- Job: the roof of a cargo drone's hub. It keeps rain and dust off the electronics and comes off for service.
- Datum: hub centre, z = 0 on the arms' axis, x to the nose.
- Hub outline, corners at (±139, ±56), (±69, ±126) and (0, ±105). Its rim is at z = 24; at the nose the hub's outer wall drops to z = 2.
- A foam gasket, 2 mm thick, lies from 2.5 to 6 mm inside the outline and wants squeezing to 1.4 mm. The rim carries it only as far as 3.9 mm inside; the rest overhangs.
- Four M3 threaded inserts at 124.5 mm radius, at 45 degrees to x, tops at z = 25.4. They take M3 x 6 button head screws with captive sealing washers, 6 mm across.
- Under it: a flight controller 72 x 46 mm at the centre, up to z = 55.5; a radio and a satellite receiver at nose and tail, up to z = 40.5. Their signals must pass.
- Hub and cover may shrink differently.
- Sun, rain, frost. 200 a year.

Radio and satellite signals have to pass, so metal and carbon are out. I injection mould it in ASA, which stands up to sun and weather. The tool parts along the lower edge.

The outside continues the hub's facets. The sides lean in by 1 degree, which is also the draft, and from z = 39 sloping facets rise to a roof at 62 with a 3 mm raised crest. That clears the flight controller by about 6 mm. The roof is 1.5 mm thick. The side band is about 3.3 mm thick just above the rim, because its underside at z = 25.4 is the land that presses the gasket. It bears on the gasket's outer 1.2 mm only, from 2.5 to 3.7 mm inside the outline. A skirt hangs over the joint and runs down to z = 2.3 at the nose.

The screws sit in four wells of 7.2 mm with 2 mm floors that land on the inserts, so the gasket can't be crushed further. Their holes are radial slots, 4.2 x 3.4 mm: each screw floats 0.6 mm in and out, which takes up unlike shrinkage. The wells catch rain and their slots open inside the gasket, so the screws must have their sealing washers: at full float a 6 mm washer still laps the slot's end by 0.3 mm.

The model, in CadQuery:

```python
"""Canopy."""

import math
import cadquery as cq

ARM_ANGLES = (45, 135, 225, 315)
CLEAR = {2.5: 2.9, 3: 3.4, 4: 4.5, 5: 5.5}
DRAFT = 1
NOSE, NOSE_W, FLANK_X, FLANK, WAIST = 139, 56, 69, 126, 105
RIM = 24
BROW = 39
ROOF, ROOF_IN, SPINE = 62, 52, 3
CANOPY_WALL = 1.5
LIP = (2.45, 3.9)
SKIRT_X, SKIRT_Z = 115, 2
CANOPY_SCREW_R = 124.5
CANOPY_WELL, CANOPY_BOSS, CANOPY_SLOT = 7.2, 10.6, 4.2  # each screw floats 0.6 in and out, by which hub and canopy may shrink unlike
GASKET_GAP = 1.4


def tan(degrees):
    return math.tan(math.radians(degrees))


def polar(r, degrees):
    return r * math.cos(math.radians(degrees)), r * math.sin(math.radians(degrees))


def inset(points, by):
    """An anticlockwise polygon with each side moved inward."""
    corners = [cq.Vector(*p) for p in points]
    inward = [cq.Vector(0, 0, 1).cross(b - a).normalized() for a, b in zip(corners, corners[1:] + corners[:1])]
    moved = [p + (m + n) * (by / (1 + m.dot(n))) for p, m, n in zip(corners, inward[-1:] + inward, inward)]
    return [(p.x, p.y) for p in moved]


HUB_PLAN = [(NOSE, -NOSE_W), (NOSE, NOSE_W), (FLANK_X, FLANK), (0, WAIST), (-FLANK_X, FLANK), (-NOSE, NOSE_W),
            (-NOSE, -NOSE_W), (-FLANK_X, -FLANK), (0, -WAIST), (FLANK_X, -FLANK)]
CANOPY_SPOTS = [polar(CANOPY_SCREW_R, a) for a in ARM_ANGLES]


def faceted(plan, rows):
    """A solid with flat facets, through copies of a plan that are inset at each height."""
    rings = [[cq.Vector(x, y, z) for x, y in inset(plan, by)] for z, by in rows]
    facets = [[a[i - 1], a[i], b[i], b[i - 1]] for a, b in zip(rings, rings[1:]) for i in range(len(plan))]
    faces = [cq.Face.makeFromWires(cq.Wire.makePolygon(corners, close=True))
             for corners in (rings[0][::-1], *facets, rings[-1])]
    return cq.Workplane(obj=cq.Solid.makeSolid(cq.Shell.makeShell(faces)))


def drafted(plan, zs, degrees=DRAFT):
    """A prism that narrows upward by the draft, or widens if that is negative."""
    return faceted(plan, [(zs[0], 0), (zs[1], (zs[1] - zs[0]) * tan(degrees))])


def posts(d, height, spots, z, degrees=DRAFT):
    """Drafted bosses or cores, d across at their seats and wider behind them."""
    post = cq.Solid.makeCone(d / 2, d / 2 + height * tan(degrees), height)
    return cq.Workplane("XY", origin=(0, 0, z)).pushPoints(spots).eachpoint(lambda loc: post.moved(loc))


def hub_skin(wall=0.0):
    """The faceted body above the hub's belly, or the room that a wall leaves inside it."""
    return faceted(HUB_PLAN, [(0, wall), (BROW - 0.7 * wall, wall + BROW * tan(DRAFT)),
                              (ROOF - wall, ROOF_IN + 0.2 * wall)])


def above_seam(gap=0.0):
    """The canopy's side of the seam, which dips at the nose."""
    far = 2 * NOSE
    line = [(-far, RIM), (SKIRT_X, RIM), (NOSE - 2.2, SKIRT_Z), (far, SKIRT_Z)]
    points = [(x, z + gap) for x, z in line] + [(far, far), (-far, far)]
    return cq.Workplane("XZ").polyline(points).close().extrude(2 * FLANK, both=True)


seat = RIM + GASKET_GAP
crest = [(NOSE - ROOF_IN - 4, 0), (50, 26), (-58, 26), (ROOF_IN - NOSE + 4, 10), (ROOF_IN - NOSE + 4, -10), (-58, -26), (50, -26)]

# the room inside, with a ledge for the gasket and four screw wells
room = (
    faceted(HUB_PLAN, [(0, 0), (seat, 0)])
    .union(drafted(inset(HUB_PLAN, LIP[1] - 0.2), (seat, ROOF)))
    .intersect(hub_skin(CANOPY_WALL))
    .union(faceted(crest, [(ROOF - CANOPY_WALL, 0.5), (ROOF + SPINE - CANOPY_WALL, 2 * SPINE + 0.5)]))
    .cut(posts(CANOPY_BOSS, ROOF - seat, CANOPY_SPOTS, seat))
)

slots = (
    cq.Workplane("XY", origin=(0, 0, seat))
    .polarArray(CANOPY_SCREW_R, ARM_ANGLES[0], 360, 4)
    .slot2D(CANOPY_SLOT, CLEAR[3])
    .extrude(2)
)

canopy = (
    hub_skin()
    .intersect(above_seam(0.3))
    .union(faceted(crest, [(ROOF, 0), (ROOF + SPINE, 2 * SPINE)]))
    .cut(room)
    .cut(posts(CANOPY_WELL, ROOF - seat, CANOPY_SPOTS, seat + 2))
    .cut(slots)
)

result = canopy
```
